Below the driven knee of a powered suit, the metal shank needs a smooth cover against knocks and snagging clothes. Take the knee axis and the shank's hub face as datum, outward positive. The shank is 60 mm wide down to 64 below the axis and 44 from 100 on, with its outer face at 10 and M4 threads on its middle line, 88 and 190 mm below the axis. Around the axis the thigh's housing, 57 mm in radius, with a lobe to 78 from 34 outward, lies outside the datum face and turns through 110 degrees, with hard stops 2 degrees further; its neck, 70 wide, runs up the thigh and at full bend stands 70 degrees from the shank; the shank's own disc, 54 in radius, lies inside it. From 200.5 down a shin guard carries on, 106 wide and 14 high. On the inboard side, a calf cuff of radius 69 runs round a line 88 inboard, from 128 down. The cover carries no load; ten a year, for left and right legs.

This is a thin, curved cover in small numbers, so it is printed in PA12 powder with a 2 mm wall. It is symmetrical about the shank's middle, and one shape serves both legs.

At its lower end it is 106 mm wide and 14 high, so it runs into the shin guard with a 0.5 mm joint. Toward the knee it narrows and rises, and outside the datum face it is cut back to a radius of 70 round the housing, which leaves a gap of 13 mm to its round part. The housing's neck sets that radius: with 63, it would come within 1 mm of the cover's upper corner at 110 degrees, and at the hard stop, at 112, it would run about 2 mm into it. With 70, the corner at the stop lies 70 x sin 35° = 40 mm from the neck's middle, against a half width of 35, which leaves 5 mm. Inside the datum face a rim with a 55 mm inner radius surrounds the disc, 1 mm clear. The flanks reach 38 mm inboard and hide the shank's edges; 2 mm more would run into the calf cuff, which they clear by about 1 mm.

Two 12 mm pillars stand on the shank's face. Each takes an M4 x 8 button-head screw, whose head lies in a well and bears on 2 mm of nylon. The lower well is only 2 mm deep, so the round head, 2.2 high, stands about 0.2 mm proud there; a cap head would stand out by 2 mm and catch clothes.

CAD program (CadQuery, mm):

```python
"""Shank shell."""

import math
import cadquery as cq

CLEAR = {2.5: 2.9, 3: 3.4, 4: 4.5, 5: 5.5, 6: 6.6, 8: 9}
DISC_R = 54
WALL = 2
KNEE_R = 57
SHANK_BULGE = [(30, 36, 34), (72, 40, 25), (115, 49, 17), (157, 53, 14), (200, 53, 14)]
PILLARS = [(88, 0), (190, 0)]
SHANK_OUT = 10


def sin(degrees):
    return math.sin(math.radians(degrees))


def cos(degrees):
    return math.cos(math.radians(degrees))


def vault(x, half, top, floor, fullness=3.2):
    """A shell's section across x: upright flanks from the floor, closed by a full arch."""
    spring = max(top - min(half, 30), floor + 2)
    arch = [
        (half * math.copysign(abs(cos(a)) ** (2 / fullness), cos(a)), spring + (top - spring) * sin(a) ** (2 / fullness))
        for a in (10, 25, 45, 68, 84, 96, 112, 135, 155, 170)
    ]
    middle = (floor + spring) / 2
    points = [(half, floor), (half, middle), (half, spring), *arch, (-half, spring), (-half, middle), (-half, floor)]
    ways = [(0, way * (spring - floor) / 2) for way in (1, -1)]
    return (
        cq.Workplane("YZ", origin=(x, 0, 0))
        .spline(points, tangents=ways, parameters=list(range(len(points))), scale=False)
        .close()
        .val()
    )


def fairing(rows, floor, wall=0):
    """A smooth body through rows (x, half width, height); with a wall, the room inside it, open at the floor."""
    sections = []
    for k, (x, half, top) in enumerate(rows):
        a, b = rows[max(k - 1, 0)], rows[min(k + 1, len(rows) - 1)]
        widening, rise = ((b[i] - a[i]) / (b[0] - a[0]) for i in (1, 2))
        side, roof = wall * math.hypot(1, widening), wall * math.hypot(1, rise)
        if wall and k in (0, len(rows) - 1):
            shift = -0.3 if k == 0 else 0.3
            x, half, top = x + shift, half + shift * widening, top + shift * rise
        sections.append(vault(x, half - side, top - roof, floor - bool(wall)))
    return cq.Workplane(obj=cq.Solid.makeLoft(sections))


def pillared(room, places, floor, d=8):
    """The room inside a shell, less the pillars that stand on its plate."""
    pillars = cq.Workplane("XY", origin=(0, 0, floor)).pushPoints(places).circle(d / 2).extrude(120)
    return room.cut(pillars)


floor = -38
shell = (
    fairing(SHANK_BULGE, floor)
    .union(cq.Workplane("XY", origin=(0, 0, -24)).circle(KNEE_R + 0.5).extrude(24))
    .cut(pillared(fairing(SHANK_BULGE, floor, WALL), PILLARS, SHANK_OUT, 12))
    .cut(cq.Workplane("XY").circle(DISC_R + 1).extrude(-60))
    .cut(cq.Workplane("XY").circle(KNEE_R + 13).extrude(60))  # the knee housing's neck clears the corners at the hard stop
)

result = (
    shell.copyWorkplane(cq.Workplane("XY", origin=(0, 0, 40)))
    .pushPoints(PILLARS)
    .cboreHole(CLEAR[4], 8.5, 40 - SHANK_OUT - WALL, depth=40)
)
```
